- The part clamps a 10 mm gearhead into a half-round cradle and closes the window beside it.
- Datum: the gearhead's axis at its rear end; x forward, z up. Behind the gearhead is an 8 mm motor can, which must not be squeezed.
- Load: bevel gears push the gearmotor backward with 10 N.
- Cradle block: flat top at z −0.5, beginning at x −6.3. Its side walls are 20.8 mm apart, and meet the flat top in 2.1 mm radii.
- Window in the +y wall: x −7.5 to 4, z 0.3 to 6.7, outer face at y 15.5.
- Cover plate: underside at z 6.7. Two M3 set screws come through it at x −1.5, y ±6.7, in bushes whose 6.8 mm flanges hang 0.8 mm below the plate.
- Fifteen a year, in a dry room.

The set screws stand 1.5 mm behind the gearhead, so a plain block would tip back onto the motor can. I give the saddle two heels that stand on the rear edge of the cradle block, 3.8 mm behind the screws. It then works as a lever with its front on the gearhead.

The front bears on 3.8 mm of gearhead. Even if it touches only at its far edge, 3.8 / 9.1 = 42% of the screws' force arrives there. Tightened to 0.2 N m, the two screws give about 450 N at a cautious torque factor of 0.3, so 190 N reach the gearhead. At a friction of 0.15 on top and bottom that holds 57 N, five times the gears' push.

The section is constant apart from the heels, so it is milled on end from 6061. A hump over the gearhead keeps 1.4 mm of metal at its crown. The sides are cut down to clear the bushes, which leaves 1.0 mm at the foot of the hump. A wing fills the window with 0.2 mm of play. It carries a small drilled dot.

The model, in FreeCAD:

```python
"""Saddle. The origin lies 22.7 mm forward of the brief's datum and 3.3 mm below it."""

import math
import FreeCAD as App
import Part
from FreeCAD import Vector

FIT = 0.02
FLANGE_Y = 8.1
MOTOR_D = 10
WHEEL_BACK = 4.8
J1_LANE = FLANGE_Y - WHEEL_BACK
BASE_Y = 15.5
BASE_Z = 12.5
PLATE_Z = 10
WALL_Y = 10.4
WINDOW_X, WINDOW_Z = (-30.2, -18.7), 3.6
CRADLE_Z = (-2.9, 2.8)
BUSH_Y = 6.7
BUSH_FLANGE = (6.8, 0.8)
SADDLE_PLAY, SADDLE_DOT = 0.2, (1, 1)
SADDLE_Y, SADDLE_TOP, SADDLE_HUMP, SADDLE_HEEL = 9.9, 7.5, 6.4, (-28, 8.2)  # its set screws stand between the heels and the gearhead, and go in with 0.2 N m
DRIVE = Vector(0, -1, 0)

SADDLE_X, SADDLE_Z = (WINDOW_X[0] + SADDLE_PLAY, WINDOW_X[1] - SADDLE_PLAY), (WINDOW_Z + SADDLE_PLAY, PLATE_Z - SADDLE_PLAY)


def span(y0, y1, z0, z1, radius=0, end=SADDLE_X[1]):
    """A block between four sides, from the saddle's low x side to end."""
    corner = Vector(SADDLE_X[0], min(y0, y1), min(z0, z1))
    block = Part.makeBox(end - SADDLE_X[0], abs(y1 - y0), abs(z1 - z0), corner)
    if radius:
        block = block.makeFillet(radius, [e for e in block.Edges if e.BoundBox.XLength > 1])
    return block


def disc(y, z, d):
    """A cylinder along x, as long as the saddle."""
    return Part.makeCylinder(d / 2, SADDLE_X[1] - SADDLE_X[0], Vector(SADDLE_X[1], y, z), Vector(-1, 0, 0))


saddle = disc(0, J1_LANE, 2 * SADDLE_HUMP).multiFuse([
    span(-SADDLE_Y, WALL_Y, SADDLE_Z[0], SADDLE_TOP),
    span(SADDLE_Y - 1, BASE_Y - SADDLE_PLAY, *SADDLE_Z),  # the wing that fills the window
])
saddle = saddle.cut(span(-SADDLE_Y, SADDLE_Y, -PLATE_Z, SADDLE_Z[0]))
for y in (WALL_Y, -BASE_Y):  # clears the bushes' flanges
    saddle = saddle.cut(span(math.copysign(BUSH_Y - BUSH_FLANGE[0] / 2, y), y, SADDLE_TOP, BASE_Z, 1.6))

# and its heels stand on the block
saddle = saddle.fuse(span(-SADDLE_HEEL[1], SADDLE_HEEL[1], CRADLE_Z[1], SADDLE_Z[0], end=SADDLE_HEEL[0]))
saddle = saddle.cut(disc(0, J1_LANE, MOTOR_D - FIT))  # its front presses the gearhead into the cradle

dot_at = Vector(sum(SADDLE_X) / 2, BASE_Y - SADDLE_PLAY, sum(SADDLE_Z) / 2)
saddle = saddle.cut(Part.makeCylinder(SADDLE_DOT[0] / 2, SADDLE_DOT[1], dot_at, DRIVE))

result = saddle.removeSplitter()
Part.show(result)
```
